A limit-switch block of 0.8 kg has to stand beside a cast machine base, with its plungers facing the base's moving slide. Design its support.

Datum: the base's vertical machined pad, at the height of the switch's underside. The pad is 130 mm wide and reaches 67 mm below the datum. It has two M8 tapped holes, 80 mm apart and 42 mm down. The switch's foot is 120 mm long, and its body lies from 84 to 144 mm out from the pad. It is held by two M6 screws from above, 100 mm apart and 114 mm out. Its highest plunger is 65 mm above the datum. The switching point must not wander when the plungers are struck. Nothing may reach further out than 180 mm. Oil and coolant drip here. One per machine, 200 a year.

An angle does this: a level shelf for the switch and a leg down the pad. I laser-cut it from 6 mm mild steel and bend it once, then tap, tumble and paint it.

The thickness serves two ends. It holds six turns of M6 thread, so the switch needs no nuts under the shelf. It also keeps the shelf strong and stiff. The switch's 8 N at 114 mm gives 910 N mm, about 1.3 MPa over a 120 x 6 mm section. For the strike I assume 20 N outward on the highest plunger, 65 mm up. With E = 210,000 MPa and I = 2160 mm4, shelf and leg, held at the M8 screws, then give by 20 x (65² x 114 + (107³ - 65³) / 3) / (E x I) = 0.035 mm at the plunger. They do so alike at every strike, so the switching point stays put.

The shelf is 120 mm wide, as the switch's foot is, and reaches 146 mm out, just past the body. The leg is 62 mm high, which keeps it on the pad and leaves 15.5 mm of steel below the two 9 mm holes. The bend has a 6 mm inside radius, one sheet thickness. The M8 heads sit well below it, where a key gets in straight from the side.

CAD program (CadQuery, mm):

```python
"""Switch bracket, drawn upside down: z runs down from the datum (the shelf's top), y out from the pad."""

import cadquery as cq

SIDES = (-1, 1)
WALL_Y = 113  # the pad's face; this and SWITCH_Y count from the base's middle
SWITCH_Y = 197
SWITCH_SCREWS = 100
SWITCH_DEPTH = 60
SHELF_W, SHELF_T, SHELF_OUT, SHELF_LEG, SHELF_SCREWS, SHELF_SCREW_AT = 120, 6, 146, 62, 80, 42
CLEAR = {4: 4.5, 5: 5.5, 6: 6.6, 8: 9, 10: 11, 12: 13.5}

SHELF_HOLES = [(e * SWITCH_SCREWS / 2, SWITCH_Y + SWITCH_DEPTH / 2 - WALL_Y) for e in SIDES]


def angle_section(out, leg, t):
    return cq.Workplane("YZ").polyline([(0, 0), (out, 0), (out, t), (t, t), (t, leg), (0, leg)]).close()


bracket = (
    angle_section(SHELF_OUT, SHELF_LEG, SHELF_T)
    .extrude(SHELF_W / 2, both=True)
    .edges(cq.selectors.NearestToPointSelector((0, 0, 0)))
    .fillet(2 * SHELF_T)
    .edges(cq.selectors.NearestToPointSelector((0, SHELF_T, SHELF_T)))
    .fillet(SHELF_T)
)

switch_holes = cq.Workplane("XY").pushPoints(SHELF_HOLES).circle(6 / 2).extrude(SHELF_T)
wall_holes = (
    cq.Workplane("XZ")
    .pushPoints([(e * SHELF_SCREWS / 2, SHELF_SCREW_AT) for e in SIDES])
    .circle(CLEAR[8] / 2)
    .extrude(-SHELF_T)
)

result = bracket.cut(switch_holes).cut(wall_holes)
```
